A freezer door's cast aluminium handle needs a warm, non-slip inside for a gloved hand, and a dark stripe in its front face made from the same piece.

Measure from the door's face and the handle's middle. The bar's inside face is 55.5 mm off the door and 18 mm wide, with a rib 13 mm wide and 5 mm deep along it. The legs' inside faces lie 170 mm from the middle at the door and 167 mm at the bar, with 14.5 mm corners. Round posts centred at ±167.5 mm, 9.6 mm thick at the door and 12.8 mm at the bar, stand out of the legs. The bar's front, 62 mm off the door, has a groove 292 x 5.5 x 3 mm, joined to the inside by three tapered holes, 4 to 4.8 mm, at -120, 0 and 120 mm. Leave the hand at least 40 mm from the door. Pulls and pushes reach 150 N. It meets ethanol and must not work loose. 3,000 a year.

Nothing may work loose, so the grip is moulded straight on the casting: EPDM, pressed and cured with the handle lying in the mould.

The rubber lines the handle's inside as an arch about 10 mm thick. It leaves 45.5 mm to the door, and 5 mm of rubber over the rib. Over the leg posts it is still about 3 mm thick. The width is 17.6 mm, slightly inside the bar's 18, so the rubber's edge stands back from the metal. The edges under the fingers are rounded to 5 mm.

During pressing, rubber flows through the three holes and fills the groove in the front. The stripe therefore needs no part of its own. The three stems tie it to the inside and lock the whole grip round the bar, so it doesn't rely on the bond alone when pulled.

The model, in CadQuery:

```python
"""Grip."""

import math

import cadquery as cq

HANDLE_L = 352
HANDLE_W = 20
HANDLE_OUT = 62
BAND, GRIP_T, INLAY_W, INLAY_L = 6.5, 10, 5.5, 292
LEG_LEAN = 0.75  # brings the inside of the handle's legs to 3 degrees, where the die's halves shut
HANDLE_PITCH = 335
SPINE_W = 13
SPINE_H = 5
INLAY_T = 3


def mirrored(points):
    """A profile that is symmetric about its second axis, from one half."""
    return [(-a, b) for a, b in reversed(points)] + points


def arch(inset, radius, width, lean=0):
    """The handle's outline from the side, moved in by inset and filled."""
    foot, top = HANDLE_L / 2 - inset, HANDLE_OUT - inset
    return (
        cq.Workplane("YZ")
        .polyline(mirrored([(foot - 1.5 - lean, top), (foot + lean, 0)]))
        .close()
        .extrude(width / 2, both=True)
        .edges("|X and >Z")
        .fillet(radius)
    )


def handle_window(width):
    return arch(BAND, 21 - BAND, width, LEG_LEAN)


def handle_posts():
    post = cq.Solid.makeCone(4.8, 6.4, HANDLE_OUT - BAND)
    return (
        cq.Workplane("XY")
        .pushPoints([(0, -HANDLE_PITCH / 2), (0, HANDLE_PITCH / 2)])
        .eachpoint(lambda loc: post.moved(loc))
    )


def spine():  # stiffens the bar inside the grip
    return (
        cq.Workplane("XY", origin=(0, 0, HANDLE_OUT - BAND))
        .rect(SPINE_W, HANDLE_PITCH)
        .extrude(-SPINE_H, taper=2)
    )


def inlay():
    """The grip's stripe in the handle's face, and the three stems that feed it."""
    draft = 2 * INLAY_T * math.tan(math.radians(3))
    stripe = (
        cq.Workplane("XY", origin=(0, 0, HANDLE_OUT))
        .slot2D(INLAY_L, INLAY_W, 90)
        .workplane(offset=-INLAY_T)
        .slot2D(INLAY_L - draft, INLAY_W - draft, 90)
        .loft(ruled=True)
    )
    stem = cq.Solid.makeCone(2, 2.4, BAND + SPINE_H - INLAY_T)
    stems = (
        cq.Workplane("XY", origin=(0, 0, HANDLE_OUT - BAND - SPINE_H))
        .pushPoints([(0, y) for y in (-120, 0, 120)])
        .eachpoint(lambda loc: stem.moved(loc))
    )
    return stripe.union(stems)


grip = handle_window(HANDLE_W - 2.4).cut(arch(BAND + GRIP_T, 3, 2 * HANDLE_W))

inside_y = HANDLE_L / 2 - BAND - GRIP_T + 0.1
inside_z = HANDLE_OUT - BAND - GRIP_T + 0.1
inside = cq.selectors.BoxSelector((-HANDLE_W, -inside_y, 1), (HANDLE_W, inside_y, inside_z))
grip = grip.faces("|X").edges(inside).fillet(5)

grip = grip.cut(handle_posts()).cut(spine()).union(inlay())

result = grip
```
